- Lifts one corner of a 50 g quadcopter, turning anticlockwise seen from above.
- Datum: the motor can's top face, on the shaft's axis.
- Shaft: plain, 1.0 mm across, its tip 6 mm above the datum. A boss 0.4 mm high surrounds it.
- Neighbours at blade height: the next rotor's axis is 60.1 mm away and turns an equal propeller; a fixed plate comes within 29.0 mm of this axis.
- Duty: up to 30,000 rpm, 0.4 N of lift, 1.6 mN m peak torque.
- It must go on and off by hand, at the same height each time, and never slip.
- It strikes walls and floors indoors.
- 6,000 a year go into new craft, and pilots buy more as spares.

The fixed plate limits the radius to 29 mm. I take 55 mm across, which leaves 1.5 mm there and 5.1 mm to the next propeller. Tough PA6 survives knocks and holds a push fit, and a two-plate mould suits the numbers.

The two blades are up to 7.9 mm wide and flatten from about 22° near the hub to 9° toward the tip. At full speed each blade, 0.12 g centred 14 mm out, pulls with about 17 N, or 6 MPa where it meets the hub. The edges are 0.35 mm thick so that the melt fills them.

A plain bore would need a very close tolerance. Instead, three crush ribs 2 mm long close a 1.1 mm bore to 0.92 mm. I estimate at least 14 N of grip, which at 0.5 mm radius resists 7 mN m. A step stops on the shaft's tip and sets the height; a 0.6 mm hole above it vents the bore.

CAD program (build123d, mm):

```python
"""Propeller CCW. z = 0 is the blade plane, 5.2 mm above the motor can's top face; MOTOR_Z and BLADE_Z are heights above the floor the craft stands on."""

from build123d import *

LEAD_IN = 0.3
MOTOR_LENGTH = 20
MOTOR_Z = 5
SHAFT_OUT = 6
PROP_D = 55
BLADE_Z = 30.2
HUB_D, HUB_BORE, HUB_MOUTH = 4, 1.1, 1.2
HUB_RIBS, HUB_RIB_R, HUB_RIB_LENGTH, HUB_GRIP = 3, 0.2, 2, 0.92  # crush ribs on the 1 mm shaft: 14 to 27 N on or off
HUB_SEAT = MOTOR_Z + MOTOR_LENGTH + SHAFT_OUT - BLADE_Z  # the step that stops on the shaft's tip
HUB_VENT = 0.6
HUB_BAND = (-1.6, 1.1)
HUB_TOP, HUB_TIP_D = 2.7, 1.8
STEM_D, STEM_BOTTOM = 3, -4.2
EDGE_LAND = 0.35  # blunt enough for the melt to fill
BLADE = [
    (1, 1.4, 0.6, -1.5, -1.1, 0.1, 1.0),
    (4, 2.1, 0.7, -2.6, -1.2, 0.25, 1.0),
    (8, 2.8, 0.8, -3.5, -1.2, 0.35, 0.9),
    (12, 3.3, 0.8, -4.0, -1.0, 0.4, 0.9),
    (16, 3.6, 0.8, -4.1, -0.8, 0.4, 0.8),
    (20, 3.4, 0.8, -3.7, -0.5, 0.35, 0.8),
    (23, 2.9, 0.75, -3.1, -0.2, 0.25, 0.7),
    (25, 2.3, 0.7, -2.4, 0.0, 0.15, 0.65),
    (26.4, 1.6, 0.6, -1.6, 0.2, 0.08, 0.6),
    (27.15, 0.9, 0.5, -0.9, 0.3, 0.04, 0.5),
    (PROP_D / 2, 0.3, 0.45, -0.3, 0.35, 0.0, 0.4),
]
LOW = (Align.CENTER, Align.CENTER, Align.MIN)


def camber_line(station):
    """Leading edge, middle and trailing edge of a blade section, as (y, z)."""
    _, lead_y, lead_z, trail_y, trail_z, camber, _ = station
    return (lead_y, lead_z), ((lead_y + trail_y) / 2, (lead_z + trail_z) / 2 + camber), (trail_y, trail_z)


turning = 1

with BuildPart() as propeller:
    for station in BLADE:
        line = [(y * turning, z) for y, z in camber_line(station)]
        halves = (EDGE_LAND / 2, station[6] / 2, EDGE_LAND / 2)
        with BuildSketch(Plane.YZ.offset(station[0])):
            with BuildLine():
                upper = Spline(*[(y, z + h) for (y, z), h in zip(line, halves)])
                lower = Spline(*[(y, z - h) for (y, z), h in zip(line, halves)][::-1])
                Line(upper @ 1, lower @ 0)
                Line(lower @ 1, upper @ 0)
            make_face()
    blade = loft(mode=Mode.PRIVATE)
    with BuildSketch(Plane.XZ):
        with BuildLine():
            Polyline((HUB_TIP_D / 2, HUB_TOP), (0, HUB_TOP), (0, STEM_BOTTOM + HUB_BORE / 2 + LEAD_IN), (HUB_BORE / 2 + LEAD_IN, STEM_BOTTOM),
                     (STEM_D / 2 - 0.05, STEM_BOTTOM), (STEM_D / 2, HUB_BAND[0] - 0.4), (HUB_D / 2, HUB_BAND[0]), (HUB_D / 2, HUB_BAND[1]))
            TangentArc((HUB_D / 2, HUB_BAND[1]), (HUB_TIP_D / 2, HUB_TOP), tangent=(-0.25, 1))
        make_face()
    revolve(axis=Axis.Z)
    with PolarLocations(0, 2):
        add(blade)
    with Locations((0, 0, STEM_BOTTOM)):
        Cone(HUB_MOUTH / 2, HUB_BORE / 2, HUB_SEAT - HUB_RIB_LENGTH - STEM_BOTTOM, align=LOW, mode=Mode.SUBTRACT)
    with BuildSketch(Plane.XY.offset(HUB_SEAT)):
        Circle(HUB_BORE / 2)
        with PolarLocations(HUB_GRIP / 2 + HUB_RIB_R, HUB_RIBS):
            Circle(HUB_RIB_R, mode=Mode.SUBTRACT)
    extrude(amount=-HUB_RIB_LENGTH, mode=Mode.SUBTRACT)
    with Locations((0, 0, HUB_TOP)):
        Hole(HUB_VENT / 2, HUB_TOP - HUB_SEAT)

result = propeller.part
```
